The fastest gear after the motor in a small servo: up to 2,700 rpm, reversing all the time, greased once for life. It runs on a fixed 1.5 mm hardened pin. z 0 is the underside of its large wheel.

- Motor pinion: brass, 10 teeth, module 0.2, 20 degrees, shift +0.35, z −0.85 to 1.15, axis 6.2 mm away. Tooth force 3 N at stall.
- Driven wheel: 32 teeth, module 0.3, 25 degrees, shift −0.3, z 1.2 to 2.7, axis 6.3 mm away on the same side. Tooth force 9.5 N at stall.
- Thrust faces at z −0.05 and 2.85.
- The output shaft, radius 2.8, stands 8.5 mm away on the other side.

Keep it quiet and cheap; we make 100,000 a year.

Speed matters more than strength here, so the gear is acetal. It slides well on steel and brass, and hardly swells in damp air, which matters with teeth of module 0.2.

The centre distances give 52 teeth for the wheel and 10 for the pinion, moulded as one piece. The wheel is only 0.9 thick, which keeps it 0.3 below the driven wheel. Its tip radius of 5.33 leaves about 0.37 to the output shaft. The pinion runs on up to z 2.8 and so covers the driven wheel's whole 1.5 face. Its teeth see about 9.5/(1.5 × 0.3 × 0.57) = 37 MPa at stall, with a form factor of 0.57. Acetal yields near 65, but the root's notch takes up much of that margin, so long stalls need a test.

The end faces are plain and take the thrust directly. The bore is reamed to 1.53 after the gate in it is drilled out.

CAD program (FreeCAD, mm):

```python
"""First gear."""

from math import acos, cos, degrees, pi, radians, sin, tan
import FreeCAD as App
import Part
from FreeCAD import Vector

SMALL_LEAD_IN = 0.15
STAGES = [(0.2, 10, 52, 0.35, 20), (0.3, 10, 32, 0.3, 25), (0.35, 9, 27, 0.25, 25), (0.5, 9, 25, 0.25, 25)]  # 138.7 to 1
BACKLASH, ROOT_GAP, TOPPING = 0.05, 0.07, 0.005
LONG_PIN_D = 1.5
PIN_SLIP = 0.03
MIDDLE_BORE = LONG_PIN_D + PIN_SLIP
GEAR1_FACE = 0.9
GEAR1_H = 2.8


def polar(r, angle, z):
    return Vector(r * cos(radians(angle)), r * sin(radians(angle)), z)


def teeth(module, count, shift, pressure_angle, thinner, first, z):
    """An involute gear outline, with one tooth at the angle `first`. Each root is one full round, tangent to both flanks."""
    pitch_r, alpha, step = module * count / 2, radians(pressure_angle), 360 / count
    tip_r, root_r, base_r = pitch_r + module * (shift + 1), pitch_r + module * (shift - 1) - max(module / 4, ROOT_GAP), pitch_r * cos(alpha)

    def lean(r):
        """The flank's angle to the radius at r."""
        return acos(min(base_r / r, 1))

    def half(r):
        """Half the angle that a tooth takes at radius r."""
        return degrees((pi / 2 + 2 * shift * tan(alpha) - thinner / module) / count + tan(alpha) - alpha - tan(lean(r)) + lean(r))

    def bottom(r):
        """The root radius that a round gives which leaves the flanks at radius r."""
        gap = radians(step / 2 - half(r))
        return r * cos(gap) - r * sin(gap) * (1 - sin(lean(r) + gap)) / cos(lean(r) + gap)

    while 2 * tip_r * radians(half(tip_r)) < module / 4:  # pointed teeth are topped to a land of a quarter module
        tip_r -= TOPPING
    foot_r = root_r
    for _ in range(30):
        foot_r += root_r - bottom(foot_r)
    flank_r = max(foot_r, base_r)
    edges = []
    for middle in (first + k * step for k in range(count)):
        rising, falling = [
            [polar(r, middle + side * half(r), z) for r in (flank_r, (flank_r + tip_r) / 2, tip_r)]
            for side in (-1, 1)
        ]
        if foot_r < base_r:
            edges.append(Part.LineSegment(polar(foot_r, middle - half(foot_r), z), rising[0]))
        edges.append(Part.Arc(*rising))
        edges.append(Part.Arc(rising[2], polar(tip_r, middle, z), falling[2]))
        edges.append(Part.Arc(*reversed(falling)))
        if foot_r < base_r:
            edges.append(Part.LineSegment(falling[0], polar(foot_r, middle + half(foot_r), z)))
        edges.append(Part.Arc(polar(foot_r, middle + half(foot_r), z), polar(root_r, middle + step / 2, z), polar(foot_r, middle + step - half(foot_r), z)))
    return Part.Face(Part.Wire([edge.toShape() for edge in edges]))


def pinion(stage, toward, z):
    """The pinion of a stage, with a tooth facing its wheel at the angle `toward`."""
    module, count, _, shift, pressure_angle = STAGES[stage]
    return teeth(module, count, shift, pressure_angle, 0, toward, z)


def wheel(stage, toward, z):
    """The wheel of a stage, with a gap facing its pinion at the angle `toward`."""
    module, _, count, shift, pressure_angle = STAGES[stage]
    return teeth(module, count, -shift, pressure_angle, BACKLASH, toward + 180 / count, z)


bore = MIDDLE_BORE

gear = wheel(0, 180, 0).extrude(Vector(0, 0, GEAR1_FACE))
gear = gear.fuse(pinion(1, 180, GEAR1_FACE).extrude(Vector(0, 0, GEAR1_H - GEAR1_FACE)))
gear = gear.cut(Part.makeCylinder(bore / 2, GEAR1_H))
gear = gear.cut(Part.makeCone(MIDDLE_BORE / 2, MIDDLE_BORE / 2 + SMALL_LEAD_IN, SMALL_LEAD_IN, Vector(0, 0, GEAR1_H - SMALL_LEAD_IN)))

result = gear
Part.show(result)
```
